Design the floor of a battery bay in a driverless truck. The battery weighs 55 kg, measures 600 x 159 and slides in from the right.

Datum: the truck's centreline and the bay's front edge. The side walls' inner faces are 453.6 out on each side; the rear cover's inner face is 213 behind. Two uprights support the floor from below, 213.5 out. The battery is held by two M8 screws 418 to the right, 55.5 and 155.5 behind. An electrical plate is fastened to the front edge with M6 at 0 and ±310, the rear cover to the rear edge with M6 at ±130 and ±400.

Two motor screws stand below the front edge, 51.3 out on each side, and need a driver from above. The battery door hangs by a tongue 110 wide and 3 thick, just inside the right wall, centred 105.5 behind. Charging leads need a 50 mm passage near 330 left, 108 behind. Yearly need: 300.

Strength hardly matters here: 55 kg is 540 N, and two uprights carry it. The edge threads set the thickness. In 12.7 mm plate an M6 thread leaves 3.3 mm of steel on each side, so the electrical plate and the rear cover screw straight into the edges and need no brackets.

I laser-cut it from S355 as a rectangle of 907 x 213 that fills the bay from wall to wall and can be welded to both. Two notches in the front edge, 18 wide and 10 deep, let a driver down to the motor screws. A recess in the right edge, 120 long and 5 deep, takes the door's 3 mm tongue with room to tilt. The 50 mm hole for the charging leads lies left of the battery. The seven edge holes are tapped 15 deep.

The model, in CadQuery:

```python
"""Shelf: the battery bay's floor. x = 0 is the truck's centreline, and +x is right as seen from the truck's front. The bay's front edge lies at y = -258, behind is +y, and z = 0 is the underside."""

import math
import cadquery as cq

T3 = 3.04
T6 = 6.35
T13 = 12.7
HALF, REAR = 460, -42                                   # outer faces of the side walls and of the rear wall
INSIDE, BACK = HALF - T6, REAR - T3                     # inner faces of the side walls and of the rear wall
DOOR_Y = (-240, -65)
BAY_FRONT = -258                                        # battery bay
BATTERY_X = (-200, 400)
BATTERY_Y = (-232, -73)
TONGUE_W = 110
TONGUE_SLOT = 5
MOTOR_PCD = 145
PLATE_SCREWS_X = (-310, 0, 310)
REAR_SCREWS_X = (-400, -130, 130, 400)
CHARGE_WAY = (-330, -150)
LARGE_WAY = 50


PITCH = {3: 0.5, 4: 0.7, 5: 0.8, 6: 1.0, 8: 1.25, 10: 1.5, 16: 2.0, 20: 2.5}


def tapped(size, depth, pitch=None):
    """A blind tapped hole down from z = 0, with its core drill running on."""
    pitch = pitch or PITCH[size]
    core, end = round(size - pitch + 0.01, 1) / 2, depth + 3 * pitch
    return (
        cq.Workplane("XZ")
        .polyline([(0, 0), (size / 2, 0), (size / 2, -depth), (core, -depth), (core, -end), (0, -end - 0.6 * core)])
        .close()
        .revolve(360, (0, 0, 0), (0, 1, 0))
    )


def battery_screws():
    return [(BATTERY_X[1] + 18, sum(BATTERY_Y) / 2 + k * 50) for k in (-1, 1)]


def driver_notches():
    """In the bay's front edges, over the traction motor's rear screws."""
    x = MOTOR_PCD / 2 * math.cos(math.radians(45))
    return (
        cq.Workplane("XY")
        .pushPoints([(x, BAY_FRONT), (-x, BAY_FRONT)])
        .rect(18, 20)
        .extrude(T13)
        .edges("|Z")
        .fillet(4)
    )


middle = sum(DOOR_Y) / 2
tongue_slot = (
    cq.Workplane("XY")
    .center(INSIDE, middle)
    .rect(2 * TONGUE_SLOT, TONGUE_W + 10)
    .extrude(T13)
    .edges("|Z")
    .fillet(2)
)

shelf = (
    cq.Workplane("XY", origin=(0, BAY_FRONT, 0))
    .box(2 * INSIDE, BACK - BAY_FRONT, T13, centered=(True, False, False))
    .cut(driver_notches())
    .cut(tongue_slot)
)
shelf = (
    shelf.faces(">Z").workplane(origin=(0, 0, T13))
    .pushPoints(battery_screws())
    .hole(8)  # M8 threads for the battery's screws, drawn plain
)
shelf = (
    shelf.faces(">Z").workplane(origin=(0, 0, T13))
    .pushPoints([CHARGE_WAY])
    .hole(LARGE_WAY)  # charging leads
)

front_hole = tapped(6, 15).rotate((0, 0, 0), (1, 0, 0), 90)
for x in PLATE_SCREWS_X:
    shelf = shelf.cut(front_hole.translate((x, BAY_FRONT, T13 / 2)))
rear_hole = tapped(6, 15).rotate((0, 0, 0), (1, 0, 0), -90)
for x in REAR_SCREWS_X:
    shelf = shelf.cut(rear_hole.translate((x, BACK, T13 / 2)))

result = shelf
```
